- A fixed socket on top of a motor, in which an electronics module turns by hand.
- Datum: the motor's flat pad and the swivel axis.
- Pad: a Ø17.6 recess 3.3 deep on the axis, and four M3 threads in a 16.4 mm square.
- The module's flat underside slides 5.5 mm above the pad and sweeps over the screws, whose heads are 2.4 high.
- Its neck hangs down on the axis: Ø14.98 for 8.5 mm, then thinner, with an O-ring about Ø14.7 that seals further down in the pad.
- A 3 mm spring band round the neck, centred 6.2 below the underside, grips this part and slips at 2 N m.
- An M3 set screw from the rear must enter a neck groove 2.5 below the underside.
- Coolant splash; 20,000 a year.

The screws sit under a part that sweeps over them, so height is tight. The four corners of a 23 mm square block are cut down to 2.7 mm. With 2.4 mm heads the screws end at 5.1, which is 0.4 below the module.

The neck needs more guidance than 5.5 mm gives. A pilot, Ø17.56 and 3 long, goes down into the pad's recess, so the bore is 8.5 long and the spring band lies wholly inside it. The pilot also centres the foot, with 0.04 of play.

The bore is Ø15.05: 0.07 over the neck, and wide enough for the O-ring to pass untouched. Pilot and bore are finished together, so the module turns about the pad's own axis. The rest stays as die-cast A380, apart from the M3 hole in the rear flank for the set screw.

CAD program (OpenSCAD, mm):

```openscad
// Module foot.

$fn = 96;
eps = 0.01;

DRAFT_OUT = 2;
DRAFT_IN = 3;
LEAD_IN = 0.5;
SMALL_LEAD_IN = 0.3;
CLEARANCE = 3.4;  // M3
FOOT_SIDE = 23;
FOOT_H = 5.5;
FOOT_LEDGE = 2.7;
FOOT_SCREW_PITCH = 16.4;
FOOT_BORE = 15.05;  // the neck's O-ring passes this bore without touching
FOOT_PILOT_D = 17.56;
FOOT_PILOT_L = 3;
DOG_Z = -2.5;
FOOT_CORNER_R = 3.3;
LEDGE_R = 3.1;

function lean(length, degrees) = length * tan(degrees);

module square_pattern(pitch) {
    for (x = [-1, 1], y = [-1, 1])
        translate([x * pitch / 2, y * pitch / 2, 0]) children();
}

// A drafted core that goes down from z = 0, where its radius is r.
module core(r, depth) {
    translate([0, 0, -depth])
        cylinder(h = depth + eps, r1 = r - lean(depth, DRAFT_IN), r2 = r + lean(eps, DRAFT_IN));
}

module body() {
    hull()
        square_pattern(FOOT_SIDE - 2 * FOOT_CORNER_R)
            cylinder(h = FOOT_H, r1 = FOOT_CORNER_R, r2 = FOOT_CORNER_R - lean(FOOT_H, DRAFT_OUT));
}

// The room for a screw head, open to the corner of the foot.
module corner() {
    near = FOOT_SCREW_PITCH / 2;
    far = FOOT_SIDE - LEDGE_R;
    hull()
        for (x = [near, far], y = [near, far])
            translate([x, y, FOOT_H]) core(LEDGE_R, FOOT_H - FOOT_LEDGE);
}

module pilot() {
    r = FOOT_PILOT_D / 2;
    rotate_extrude()
        polygon([
            [0, -FOOT_PILOT_L],
            [r - SMALL_LEAD_IN, -FOOT_PILOT_L],
            [r, SMALL_LEAD_IN - FOOT_PILOT_L],
            [r, eps],
            [0, eps]
        ]);
}

module bore() {
    r = FOOT_BORE / 2;
    rotate_extrude()
        polygon([
            [0, -FOOT_PILOT_L - eps],
            [r, -FOOT_PILOT_L - eps],
            [r, FOOT_H - LEAD_IN],
            [r + LEAD_IN + eps, FOOT_H + eps],
            [0, FOOT_H + eps]
        ]);
}

module module_foot() {
    difference() {
        union() {
            body();
            pilot();
        }
        for (a = [0 : 90 : 270])
            rotate([0, 0, a]) corner();
        square_pattern(FOOT_SCREW_PITCH)
            translate([0, 0, FOOT_LEDGE]) core((CLEARANCE + 0.3) / 2, FOOT_LEDGE + eps);
        bore();
        // for the set screw
        translate([0, FOOT_SIDE / 2, FOOT_H + DOG_Z])
            rotate([90, 0, 0]) cylinder(h = FOOT_SIDE / 4, d = 3);
    }
}

module_foot();
```
